- Purpose: keep an elbow's spur gear at its distance from a ball bearing on the same shaft.
- Datum: the bearing's inward face.
- Bearing: 20 × 32 × 7; its inner ring is 23.8 across at the edge, and seals and outer ring lie beyond that.
- Gear: near face at 11.5 mm, bore 20. A circlip behind the gear closes the row.
- Shaft: 20 mm, turning together with gear, inner ring and this part.
- Surrounding cheek: bore 29.5.
- Load: about 20 N along the shaft, the forearm's weight when the robot lies on its side. The spur gear gives no thrust.
- Some grease and dust.
- Quantity: 2 a year.

This is a plain ring, 11.5 mm long, turned from 6061 bar. The only real choice is its outside. It must press on the inner ring without reaching the seal, so I stop at 23.5 mm, just inside the 23.8 mm edge. The bore is 20.1 mm, which slides over the shaft and leaves a wall of 1.7 mm.

That wall has far more area than 20 N needs, so steel would only add weight. All four edges have a 0.2 mm chamfer, so that no burr holds the faces apart.

CAD program (CadQuery, mm):

```python
"""Gear spacer. z = 0 is the cheek's outer face; the bearing's inward face, the datum, is at z = 9, and z runs on toward the gear."""

import cadquery as cq

B6804 = (20, 32, 7)
RETAINER_T = 2
CLEVIS_W = 57
GEAR_X = -8

RING_20 = 23.5
SEAT_END = RETAINER_T + B6804[2]
GEAR_FROM = CLEVIS_W / 2 + GEAR_X

result = (
    cq.Workplane("XY")
    .workplane(offset=SEAT_END)
    .circle(RING_20 / 2)
    .circle((B6804[0] + 0.1) / 2)
    .extrude(GEAR_FROM - SEAT_END)
    .edges("%CIRCLE")
    .chamfer(0.2)
)
```
